- Joins the hand half of a wearable splint to the forearm half, and lets the length be set by hand.
- Datum: the front edge of a steel foot on the hand half. Behind it, the rod is clamped over 15.5 mm, in two grooves 10 mm apart for 4 mm round stock. In front of it there is 1.9 mm of room.
- On the forearm half is a guide 36 mm long with two grooves 4.2 mm wide, 10 mm apart, and a 5.8 mm web between them. Its rear end travels from 69 to 98 mm behind the datum, and must be stopped at 98.
- A rubber block 7 mm wide lies between the grooves and should grip by friction.
- At the shortest setting, padding begins 107.5 mm behind the datum.
- Load: up to 6.7 N m of bending. The clamped end must not pull out.
- Sweat and wiping. 1,000 a year.

Two grooves and a stop at one end suggest a single wire bent back on itself. The hairpin's legs are 10 mm apart, so they squeeze the 7 mm rubber to 6 mm, and the inside of the bend meets the guide's web at full length. No separate stop is needed.

Each leg takes half the moment: 3,350 N mm over 6.28 mm³ for a 4 mm round is 533 MPa. Soft wire would take a set at that, so the rod is boron bolt steel, which heads and bends soft and is then hardened.

Both ends are upset to heads 5.5 mm across and 1.5 mm thick. They stand just in front of the foot's edge and hold the rod even if the clamp slackens. The outside of the bend ends 104.5 mm behind the datum, short of the padding. Nickel plating resists sweat, and baking afterwards guards the hardened steel against hydrogen.

The part in build123d (millimetres):

```python
"""Splint rod. A hairpin, round from end to end: its headed ends are clamped under the bracket, and it slides under the forearm shell.
x runs to the rear; the datum, the front edge of the bracket's steel foot, lies at x = 9."""

from build123d import *

SLIP = 0.1
LENGTHEN = (-4, 25)
BRACKET_FOOT = (9, 24.5)
ROD_D = 4
ROD_SPACING = 10
ROD_HEAD = (5.5, 1.5)
ROD_FRONT = BRACKET_FOOT[0] - SLIP - ROD_HEAD[1]
CLAMP_SIZE = (36, 25, 5.2)
CLAMP_AT = 64
ROD_BEND = CLAMP_AT + CLAMP_SIZE[0] / 2 + LENGTHEN[1] - 0.5

with BuildPart() as rod:
    with BuildLine():
        leg = Line((ROD_FRONT, -ROD_SPACING / 2), (ROD_BEND, -ROD_SPACING / 2))
        bow = JernArc(leg @ 1, leg % 1, ROD_SPACING / 2, 180)
        Line(bow @ 1, (ROD_FRONT, ROD_SPACING / 2))
    with BuildSketch(Plane(leg @ 0, z_dir=leg % 0)):
        Circle(ROD_D / 2)
    sweep()
    with BuildSketch(Plane.YZ.offset(ROD_FRONT)), GridLocations(ROD_SPACING, 0, 2, 1):
        Circle(ROD_HEAD[0] / 2)
    extrude(amount=ROD_HEAD[1])

result = rod.part
```
